Please design the plate that closes the rear of the robot's undercarriage and holds its rear ultrasonic sensor.

Take x from the middle, heights from the floor, and depth forward from the rear ends of two chassis rails. These are 20 x 20 mm, centred at x ±116.5, z 132, and tapped M5. Side plates stand along the rails' outer faces, at x ±126.5; each has a hole for an M4 screw at depth 9.5, z 58. The base plate's underside is at z 142.

The sensor weighs 18 g. Its case sits inside and its two 12 mm eyes look out, 40 mm apart at z 127. Two 2.9 mm screws at x ±7 go on through into a bezel outside. The space below should be closed down to about z 45. Mopped floors, no load but the sensor. 100 a year.

With only 18 g to hold, 1 mm 5052 sheet is enough, laser-cut, bent on three sides and powder coated.

The flat lies on the rail ends and takes their M5 screws in 5.5 mm holes. It stops at z 141.5, half a millimetre under the base plate. The sensor's eyes pass through 13 mm holes and its screws through 3.4 mm ones, so the plate is simply clamped between sensor and bezel.

Two side lips, 18 mm deep, lie against the side plates. They have to end below the rails, whose outer faces are in the same plane and whose undersides are at z 122; I stop them at 118. Each has a hole for a clinch nut at z 58, because the sheet is too thin to tap. The bottom lip, also 18 mm deep, closes the lower edge at z 45 and keeps it from bending when something catches it.

The part in CadQuery (millimetres):

```python
"""Tail plate. Screwed to the rails' ends, and by its side lips to the side plates (the cheeks). Z = 0 is its outer face and Y the height above the floor."""

import math

import cadquery as cq

BASE_Z = 142
CLEAR = {2.2: 2.6, 3: 3.4, 4: 4.5, 5: 5.5, 6: 6.6}  # clearance holes, ISO 273
CLINCH_D = 5.4
PROFILE = 20
CHASSIS_X = 116.5
CHASSIS_Z = BASE_Z - PROFILE / 2
TRAY_Z = 45
TRAY_T = 1
CHEEK_X = CHASSIS_X + PROFILE / 2  # inner face
TAIL_Y = 268
TRAY_LIP_SCREW_Z = 58
TAIL_LIP, TAIL_LIP_Z, TAIL_SCREW_Y = 18, (49, 118), 257.5  # the tail plate's lips: width, heights, screw
WINDOW_Z = 127
EYE_PITCH, EYE_D = 40, 12
SONAR_SCREW_X = 7
BOTH = (1, -1)

RAIL_END_HOLES = [(k * CHASSIS_X, CHASSIS_Z) for k in BOTH]
SONAR_HOLES = ((EYE_D + 1, [(k * EYE_PITCH / 2, WINDOW_Z) for k in BOTH]), (CLEAR[3], [(k * SONAR_SCREW_X, WINDOW_Z) for k in BOTH]))
TRAY_HALF_W = CHEEK_X - 2 * TRAY_T

t, (low, top) = TRAY_T, TAIL_LIP_Z


def lip_profile(workplane, start, side):
    """The section of a bend and its lip; side is the direction in which the bend leaves the plate."""
    c = math.sqrt(0.5)
    return (
        workplane.moveTo(start, 0)
        .threePointArc((start + side * 2 * t * c, -2 * t * (1 - c)), (start + side * 2 * t, -2 * t))
        .lineTo(start + side * 2 * t, -TAIL_LIP)
        .lineTo(start + side * t, -TAIL_LIP)
        .lineTo(start + side * t, -2 * t)
        .threePointArc((start + side * t * c, -2 * t + t * c), (start, -t))
        .close()
    )


# The tail plate between its bends, with the holes of its sonar
plate = (
    cq.Workplane("XY")
    .polyline([
        (-TRAY_HALF_W, TRAY_Z + 2 * t),
        (TRAY_HALF_W, TRAY_Z + 2 * t),
        (TRAY_HALF_W, BASE_Z - 0.5),
        (-TRAY_HALF_W, BASE_Z - 0.5),
    ])
    .close()
    .extrude(-t)
    .edges("|Z and >Y")
    .fillet(2)
)
for d, spots in ((CLEAR[5], RAIL_END_HOLES), *SONAR_HOLES):
    plate = plate.pushPoints(spots).hole(d)

# side lips
clinch_hole = (
    cq.Workplane("YZ", origin=(TRAY_HALF_W, 0, 0))
    .moveTo(TRAY_LIP_SCREW_Z, TAIL_SCREW_Y - TAIL_Y)
    .circle(CLINCH_D / 2)
    .extrude(3 * t)
)
side_lip = (
    lip_profile(cq.Workplane("XZ", origin=(0, top, 0)), TRAY_HALF_W, 1)
    .extrude(top - low)
    .edges("|X and <Z")
    .fillet(2)
    .cut(clinch_hole)
)

# bottom lip
bottom_lip = lip_profile(cq.Workplane("YZ"), TRAY_Z + 2 * t, -1).extrude(TRAY_HALF_W, both=True)

result = plate.union(side_lip).union(side_lip.mirror("YZ")).union(bottom_lip)
```
